This housing joins a small motor's stator, covers and cable to a machine, which holds its 80 mm square face with four M6 bolts on a 94 mm circle at the corners. Measured rearwards from that face, a front cover's 73 mm rim seats at 1 mm and its 66.07 mm spigot ends at 6.5 mm; a 68.11 mm steel core lies from 13.5 to 27.5 mm, its 3 mm wide key reaching 35.2 mm radius; a rear cover joins at 37 mm, with a 70.96 mm spigot from 33.5 mm and M3 screws reaching 6.8 mm in, on an 80 mm circle 30° off the sides; and at 33.3 mm, in line with the key, an 8.5 mm cable brings in a 5.6 mm bundle under a hood with M3 screws 9.5 mm to each side. Bearing loads are 242 N front and 122 N rear, core torque is 0.24 N m, the housing reaches 90 °C, and 30,000 are needed a year.

At 30,000 a year I die-cast it in A380 and turn only the seats and the end faces. The bore widens rearwards, 66, 68 and 71 mm, so the core slides in from the rear and stops on a 1 mm shoulder at 13.5 mm.

The core is 0.11 mm larger than its bore and goes into the warmed case. At 90 °C the aluminium gives back about 68 × 70 × 10⁻⁵ = 0.05 mm, so a cast keyway, 3.4 mm wide at its narrowest, backs up the grip. Eight lands carry the core, and the wall between them is cored to 4 mm at the rear edge. The land under the hood is 25 mm wide to take its screws.

The flange is 8 mm thick. Behind it each corner is hollowed to a little over 7 mm radius about its bolt, which leaves room for the head. The notch for the cores is 6.5 mm wide at the rear edge, narrower than the jacket, so the jacket's cut end can stand on the case and take a push.

The model, in FreeCAD:

```python
"""Case."""

import FreeCAD as App
import Part
from FreeCAD import Vector
from math import cos, radians, sin, sqrt, tan

FRAME = 80
FLANGE_T = 8
FLANGE_R = 6
BOLT_PCD = 94
BOLT_D = 6.5
CASE_L = 37
CASE_DRAFT = 0.8
RELIEF_R = 7  # hollow behind each bolt hole
RELIEF_FLANK = 15
LOBE_R = 3.2
EAR_RECESS = (37.2, 31.5, 5.4)  # from x, to y, floor
GROOVE_D = 77
GROOVE_DEPTH = 1
BELL_SEAT_D = 66
COVER_SEAT_D = 71
COVER_SEAT_Z = 32.5
STATOR_LEAD_IN = 1.5
NOTCH_W = 6.5  # way for the cable's cores, narrower than its jacket
NOTCH_Z = 30
KEY_PLAY = 0.4  # of the core's key in its cast keyway
CASE_WALL = 4
CASE_FLOOR_Z = 5
LANDS = 8  # they carry the stator and centre the cover
LAND_WIDTHS = (20, 5)  # on the sides and at the corners
HOOD_LAND_W = 25  # takes the hood's screws
SCREW_BOSS_D = 6
STOCK = 0.4  # machining stock on the castings
CORE_DRAFT = 2
LEAD_IN = 0.5
EDGE_R = 0.5
SCREW_D = 3
SCREW_PITCH = 0.5
COVER_SCREW_PCD = 80
COVER_SCREW_ANGLE = 30
COVER_TAP_DEPTH = 8.5
COVER_DRILL_DEPTH = 10.5
SPIGOT_LEAD_IN = 0.4
FRONT_BEARING = (10, 26, 8, 15.1)  # 6000
FRONT_BEARING_Z = 3
COLLAR_T = 1
COLLAR_Z = FRONT_BEARING_Z + FRONT_BEARING[2]
HUB_Z = COLLAR_Z + COLLAR_T
HUB_FLANGE_T = 1.5
MAGNET_Z = HUB_Z + HUB_FLANGE_T
STATOR_D = 68
STACK_Z = MAGNET_Z
KEY_W = 3
KEY_H = 1.2
CABLE_Z = 33.3
HOOD_SCREW_Y = 9.5
Z_AXIS = Vector(0, 0, 1)


def slope(angle):
    return tan(radians(angle))


def polar(r, angle):
    return r * cos(radians(angle)), r * sin(radians(angle))


def turned(points):
    """A body of revolution about z from its (radius, z) outline."""
    outline = [Vector(r, 0, z) for r, z in points]
    face = Part.Face(Part.makePolygon(outline + outline[:1]))
    return face.revolve(Vector(0, 0, 0), Z_AXIS, 360)


def rounded(corners):
    """A closed wire from its corners, each a point and a radius."""
    bends = []
    for k, (p, r) in enumerate(corners):
        to_last = (corners[k - 1][0] - p).normalize()
        to_next = (corners[(k + 1) % len(corners)][0] - p).normalize()
        half_angle = to_last.getAngle(to_next) / 2
        middle = (to_last + to_next).normalize()
        reach = r / tan(half_angle)
        bends.append((p + to_last * reach, p + middle * (r / sin(half_angle) - r), p + to_next * reach))
    edges = []
    for k, (start, middle, end) in enumerate(bends):
        if corners[k][1] > 0:
            edges.append(Part.Arc(start, middle, end).toShape())
        edges.append(Part.LineSegment(end, bends[(k + 1) % len(bends)][0]).toShape())
    return Part.Wire(edges)


def rectangle(x, y, width, height, z, r=0):
    """A rectangle at height z, centred on (x, y), with corners of radius r."""
    signs = [(-1, -1), (1, -1), (1, 1), (-1, 1)]
    return rounded([(Vector(x + i * width / 2, y + j * height / 2, z), r) for i, j in signs])


def tapered(lower, upper):
    return Part.makeLoft([lower, upper], True, True)


def body_outline(z, wall=0, depth=0):
    """The case's section at z, or with a wall its inside: a square, hollowed at each corner for the mounting bolt.

    With a depth, the inside is followed that far down from z along the core's draft.
    """
    inset = z * slope(CASE_DRAFT) + wall
    shrink = depth * slope(CORE_DRAFT)
    lobe_r = max(LOBE_R - inset, 2) - shrink
    inset += shrink
    half, hollow_r = FRAME / 2 - inset, RELIEF_R + inset
    root = (BOLT_PCD / 2 - hollow_r / cos(radians(2 * RELIEF_FLANK))) / sqrt(2)
    lobe = root - (half - root) * slope(RELIEF_FLANK)
    level = z - depth
    corner = [(Vector(half, lobe, level), lobe_r), (Vector(root, root, level), hollow_r), (Vector(lobe, half, level), lobe_r)]
    return rounded([(App.Rotation(Z_AXIS, 90 * k).multVec(p), r) for k in range(4) for p, r in corner])


HOOD_SEAT_X = FRAME / 2 - CABLE_Z * slope(CASE_DRAFT)
HOOD_SCREWS = [Vector(HOOD_SEAT_X, side * HOOD_SCREW_Y, CABLE_Z) for side in (-1, 1)]
HOOD_TAP_DEPTH = 7.5  # through the wall
COVER_SCREWS = [polar(COVER_SCREW_PCD / 2, COVER_SCREW_ANGLE + 90 * k) for k in range(4)]
BOLTS = [polar(BOLT_PCD / 2, 45 + 90 * k) for k in range(4)]


def case_room():
    """The cored room behind the flange, between the stator's lands and the screws' bosses"""
    back = CASE_L + STOCK
    depth = back - CASE_FLOOR_Z
    grow = depth * slope(CORE_DRAFT)
    room = tapered(body_outline(back, CASE_WALL, depth), body_outline(back, CASE_WALL))
    for k in range(LANDS):
        width = LAND_WIDTHS[k % 2] if k else HOOD_LAND_W
        land = tapered(rectangle(STATOR_D / 2, 0, 14, width + 2 * grow, CASE_FLOOR_Z),
                       rectangle(STATOR_D / 2, 0, 14 - 2 * grow, width, back))
        room = room.cut(land.rotated(Vector(0, 0, 0), Z_AXIS, 360 / LANDS * k))
    boss_r = SCREW_BOSS_D / 2
    for k in range(4):
        boss = Part.makeCone(boss_r + depth * slope(CASE_DRAFT), boss_r, depth, Vector(COVER_SCREW_PCD / 2, 0, CASE_FLOOR_Z))
        room = room.cut(boss.rotated(Vector(0, 0, 0), Z_AXIS, COVER_SCREW_ANGLE + 90 * k))
    room = room.removeSplitter()
    floor = min(room.Faces, key=lambda f: f.CenterOfMass.z)
    room = room.makeFillet(0.8, floor.Edges)
    return room.cut(Part.makeCylinder(BELL_SEAT_D / 2 - 1.5, back))


def case_casting():
    face, back, lean = -STOCK, CASE_L + STOCK, slope(CORE_DRAFT)
    grow = STOCK * slope(CASE_DRAFT)
    size = FRAME + 2 * grow
    shrink = (FLANGE_T + STOCK) * slope(CASE_DRAFT)
    casting = tapered(rectangle(0, 0, size, size, face, FLANGE_R),
                      rectangle(0, 0, size - 2 * shrink, size - 2 * shrink, FLANGE_T, FLANGE_R - shrink))
    casting = casting.makeFillet(EDGE_R, [e for e in casting.Edges if e.CenterOfMass.z > FLANGE_T - 0.01])
    # Recess in the back of one ear on the hood's side, the one toward -y
    x, y = EAR_RECESS[0] + FLANGE_T / 2, -EAR_RECESS[1] + (FLANGE_T + 1) / 2
    shrink = (FLANGE_T - EAR_RECESS[2]) * slope(6)
    casting = casting.cut(tapered(rectangle(x, y, FLANGE_T - 2 * shrink, FLANGE_T + 1 - 2 * shrink, EAR_RECESS[2]),
                                  rectangle(x, y, FLANGE_T, FLANGE_T + 1, FLANGE_T)))
    casting = casting.fuse(tapered(body_outline(face), body_outline(back))).removeSplitter()
    # Cored bore, in three steps, and the pilot's groove
    bell, stator, cover, groove = (d / 2 - STOCK for d in (BELL_SEAT_D, STATOR_D, COVER_SEAT_D, GROOVE_D))
    floor, ledge, seat = GROOVE_DEPTH - STOCK, STACK_Z + STOCK, COVER_SEAT_Z + STOCK
    casting = casting.cut(turned([(0, face), (groove, face), (groove - STOCK, floor), (bell - (ledge - floor) * lean, floor), (bell, ledge),
                                  (stator - (seat - STATOR_LEAD_IN - ledge) * lean, ledge), (stator, seat - STATOR_LEAD_IN),
                                  (cover - (back - seat) * lean, seat), (cover, back), (0, back)]))
    casting = casting.cut(case_room())
    bolt_r = BOLT_D / 2 - STOCK / 2
    for x, y in BOLTS:
        casting = casting.cut(Part.makeCone(bolt_r - (FLANGE_T - face) * slope(3.5), bolt_r, FLANGE_T - face, Vector(x, y, face)))
    # Notch for the cable's cores
    x = STATOR_D / 2 - 3
    flare = (back - NOTCH_Z) * slope(4)
    notch = rounded([(Vector(x, -NOTCH_W / 2, back), 0), (Vector(x, flare - NOTCH_W / 2, NOTCH_Z), 2),
                     (Vector(x, NOTCH_W / 2 - flare, NOTCH_Z), 2), (Vector(x, NOTCH_W / 2, back), 0)])
    casting = casting.cut(Part.Face(notch).extrude(Vector(12, 0, 0)))
    # Keyway for the stator's core, down from the notch
    x = STATOR_D / 2 + KEY_H + KEY_PLAY - 5 / 2
    height = CABLE_Z - STACK_Z
    grow = height * slope(1.5)
    casting = casting.cut(tapered(rectangle(x, 0, 5, KEY_W + KEY_PLAY, STACK_Z - 1, 0.5),
                                  rectangle(x, 0, 5 + 2 * grow, KEY_W + KEY_PLAY + 2 * grow, STACK_Z - 1 + height, 0.5 + grow)))
    return casting.removeSplitter()


def case_bore():
    """Groove, end bell seat, stator seat with its lead-in, and cover seat, as (radius, z) from front to rear."""
    bell, stator, cover = BELL_SEAT_D / 2, STATOR_D / 2, COVER_SEAT_D / 2
    return [(GROOVE_D / 2, 0), (GROOVE_D / 2, GROOVE_DEPTH), (bell + LEAD_IN, GROOVE_DEPTH), (bell, GROOVE_DEPTH + LEAD_IN), (bell, STACK_Z),
            (stator, STACK_Z), (stator, COVER_SEAT_Z - STATOR_LEAD_IN), (cover, COVER_SEAT_Z), (cover, CASE_L - SPIGOT_LEAD_IN), (cover + SPIGOT_LEAD_IN, CASE_L)]


case = case_casting().common(Part.makeBox(FRAME + 20, FRAME + 20, CASE_L, Vector(-FRAME / 2 - 10, -FRAME / 2 - 10, 0)))
case = case.cut(turned([(0, 0), *case_bore(), (0, CASE_L)]))
for x, y in BOLTS:
    case = case.cut(Part.makeCylinder(BOLT_D / 2, FLANGE_T + 1, Vector(x, y, 0)))
    case = case.cut(Part.makeCone(BOLT_D / 2 + 0.25, BOLT_D / 2, 0.25, Vector(x, y, 0)))
tap_r = (SCREW_D - SCREW_PITCH) / 2
tap = turned([(0, 0), (SCREW_D / 2, 0), (SCREW_D / 2, -COVER_TAP_DEPTH), (tap_r, -COVER_TAP_DEPTH),
              (tap_r, tap_r * slope(31) - COVER_DRILL_DEPTH), (0, -COVER_DRILL_DEPTH)])
for x, y in COVER_SCREWS:
    case = case.cut(tap.translated(Vector(x, y, CASE_L)))
for seat in HOOD_SCREWS:
    case = case.cut(Part.makeCylinder(SCREW_D / 2, HOOD_TAP_DEPTH, seat, Vector(-1, 0, -slope(CASE_DRAFT))))

result = case.removeSplitter()
Part.show(result)
```
